The muffler lies across the rear bay of the set and stands on two feet of the same design. We'll need 800 of them a year.

The muffler is a steel cylinder 140 mm in diameter, its axis level and 233.5 mm above the base floor. Under each foot two M6 studs stand up from the floor, 35 mm in front of the axis and 35 mm behind it. The two pairs of studs are 250 mm apart along the muffler. Nuts go on from above, with the muffler in place.

In service the shell may reach 400 °C. Between the feet it then grows by about 250 × 12 × 10⁻⁶ × 380 = 1.1 mm, while the floor stays cool. Muffler and pipes weigh some 6 kg. For rough transport allow three times that weight sideways along the muffler, 177 N shared by both feet. Rain falls into this bay through the roof slots.

Heat decides the shape. A stiff foot would fight the muffler's growth and strain its welds, so each foot is a thin upright plate that stands across the muffler's axis and can lean with it.

It is folded from 3 mm S235 as an L, 100 mm wide. About 157 mm of the upright is free to bend. When each foot takes half of the 1.1 mm, it sees roughly 45 MPa. The transport load, 88 N a foot, adds about as much. In the other direction the full 100 mm width keeps the muffler steady.

The top is cut to a 140 mm circle. Its horns rise 16 mm above the muffler's lowest point and cradle nearly 80° of the shell, which sets the muffler in place and gives about 97 mm of arc to weld.

The toe is 36 mm long, with two 7 mm holes 70 mm apart. They lie 19 mm from the upright's face, so nuts and washers have room. Heat-resistant paint protects it.

CAD program (CadQuery, mm):

```python
"""Muffler foot."""

import cadquery as cq

T = 1.5
PLATE_T = 3
RELIEF = 10
FLOOR = RELIEF + T
MUFFLER_D = 140
MUFFLER_Z = 245
MUFFLER_FOOT = (100, 36)
MUFFLER_BOLTS = (22, 70)  # from the back of a foot, and their pitch
CLEAR = {3: 3.4, 4: 4.5, 5: 5.5, 6: 7, 8: 9, 10: 11}

(wide, toe), axis, horns = MUFFLER_FOOT, MUFFLER_Z - FLOOR, 54  # the saddle's horns end so far under the axis
bend = 2 * PLATE_T  # outside radius; the inside radius is PLATE_T

# Folded sheet
foot = (
    cq.Workplane("XZ")
    .moveTo(0, axis - horns)
    .lineTo(0, bend)
    .tangentArcPoint((bend, 0), relative=False)
    .lineTo(toe, 0)
    .lineTo(toe, PLATE_T)
    .lineTo(bend, PLATE_T)
    .tangentArcPoint((PLATE_T, bend), relative=False)
    .lineTo(PLATE_T, axis - horns)
    .close()
    .extrude(wide / 2, both=True)
)

# Saddle for the muffler
saddle = cq.Workplane("YZ").center(0, axis).circle(MUFFLER_D / 2).extrude(PLATE_T)
foot = foot.cut(saddle)

# Holes for the studs of the floor
back, pitch = MUFFLER_BOLTS
stud_holes = (
    cq.Workplane("XY")
    .pushPoints([(back, -pitch / 2), (back, pitch / 2)])
    .circle(CLEAR[6] / 2)
    .extrude(PLATE_T)
)
foot = foot.cut(stud_holes)

result = foot
```
